- Purpose: stands on a robot's base and carries a preloaded spring that holds the tip of a tilting beam level.
- Heights are from the base's top face. The base is 8 mm steel with a 24.97 mm hole for a press fit, and nothing may hang below it.
- Spring: 40 outside, 20 inside, 108 N/mm, free length 76. It is held at 60, with its upper end at 81.
- Plunger: sits on the spring, with its lower end at 64 at rest. In use it is pushed down 10 and must then soon meet a solid stop.
- Shoulder screw: fixed in the plunger from below, shoulder 10 × 50, head 16 × 7. It keeps the spring at 60 and slides as the plunger moves.
- Load: 1.7 kN at rest, 2.9 kN when fully pressed.
- Dusty floor air, occasional coolant. Yearly need: 600.

All the features share one axis, so this is a lathe part. Free-cutting steel suits the 39 mm long sliding bore, and zinc protects the outside.

The spring's upper end is at 81 mm and its length 60, so its seat lies at 21 mm, on a 40 mm body. Above that a 19.5 mm pilot keeps the spring central. The pilot ends at 53 mm, so the plunger lands on it after 11 mm, just past its working 10.

The screw's shoulder reaches down to 14 mm, and there I put the ledge for its head. Preload then closes inside the post: the spring pushes down on the seat while the head pulls up on the ledge, with 7 mm of steel between. The head's ring of contact sees 1728 / 121 = 14 N/mm².

A 17 mm mouth below lets the head drop 11 mm and still stay 4 mm inside the base. The 25 mm spigot presses into the base and ends 0.5 mm short of its underside.

The part in FreeCAD (millimetres):

```python
"""Spring post."""

import FreeCAD as App
import Part
from FreeCAD import Vector

BASE_Z = 27
BASE_T = 8
FLOOR = BASE_Z + BASE_T
PLATE = 12  # the plate between caster and beam
CASTER_H = 110
SPRING_D = 40
SPRING_BORE = 20
SPRING_L = 60
PLUNGE = 11
PLUNGER_H = 23
PLUNGER_T = 6
SPRING_SPIGOT = 25
SHOULDER_D = 10
SHOULDER_L = 50
SHOULDER_HEAD = (16, 7)
PLUNGER_TOP, SPRING_PILOT = CASTER_H + PLATE, SPRING_BORE - 0.5
SPRING_Z, PLUNGER_Z = PLUNGER_TOP - PLUNGER_T - SPRING_L, PLUNGER_TOP - PLUNGER_H


def turned(*corners):
    """Half section of a turned piece from (diameter, z) or (diameter, z, chamfer)."""
    points = [Vector(c[0] / 2, 0, c[1]) for c in corners]
    outline = []
    for i, (c, p) in enumerate(zip(corners, points)):
        if len(c) > 2:
            for q in (points[i - 1], points[(i + 1) % len(points)]):
                outline.append(p + (q - p).normalize() * c[2])
        else:
            outline.append(p)
    return Part.Face(Part.makePolygon(outline + outline[:1]))


SPRING_POST_BORE, SPRING_POST_MOUTH, SPRING_POST_LEDGE = SHOULDER_D + 0.1, SHOULDER_HEAD[0] + 1, PLUNGER_Z - SHOULDER_L - FLOOR

foot, seat, top = 0.5 - BASE_T, SPRING_Z - FLOOR, PLUNGER_Z - PLUNGE - FLOOR
# the greased shoulder screw slides in it, and its head holds the spring's preload on the ledge
post = turned((SPRING_POST_MOUTH, foot, 0.5), (SPRING_SPIGOT, foot, 0.5), (SPRING_SPIGOT, 0), (SPRING_D, 0, 0.5), (SPRING_D, seat, 0.5), (SPRING_PILOT, seat), (SPRING_PILOT, top, 1),
              (SPRING_POST_BORE, top, 0.5), (SPRING_POST_BORE, SPRING_POST_LEDGE), (SPRING_POST_MOUTH, SPRING_POST_LEDGE)).revolve(Vector(0, 0, 0), Vector(0, 0, 1), 360)

result = post
Part.show(result)
```
